Two valves fill an etch bath, one with dilute hydrofluoric acid and one with water. Opened straight to the supply, they would fill too fast to dose. Please design a restrictor that limits each to between 9 and 12 L/min at 2 to 3 bar.

It should sit in the valve's outlet, a plain socket of 20 diameter and 12 deep, with a bore of 16 behind it. The outlet pipe, 20 outside and 16 inside, goes into the same socket, is clamped there and needs at least 9 mm of it. Water may reach 5.5 bar. We need 24 a year, all alike.

A disc with a hole is enough: the pipe's end traps it against the socket's floor, so it needs no thread or seal of its own.

The hole sets the flow. With 4 mm, an area of 12.6 mm² and a coefficient of 0.62, 2 bar passes 0.62 × 12.6 × 10⁻⁶ × √(2 × 200 000 / 1000) = 0.156 L/s, or 9.4 L/min; 3 bar passes 11.5.

The disc is drawn 20 across, the socket's nominal size, and made 0.1 to 0.2 smaller, to slip in and still centre itself. It is 2 thick, which leaves the pipe 10 mm. At 5.5 bar a plain disc over the 16 bore would see 1.24 × 0.55 × 8² / 2² = 11 MPa. The hole about doubles that at its edge, still under half of what PVDF bears.

PVDF resists the acid. Rod sold as 20 mm runs a few tenths over and would not enter the socket, so it is first turned to between 19.8 and 19.9, then drilled and parted off in 2 mm slices.

The part in CadQuery (millimetres):

```python
"""Dosing orifice."""

import cadquery as cq

PIPE_D = 20
ORIFICE_T = 2
DOSING_ORIFICE = 4

result = (
    cq.Workplane("XY")
    .circle(PIPE_D / 2)
    .circle(DOSING_ORIFICE / 2)
    .extrude(ORIFICE_T)
)
```
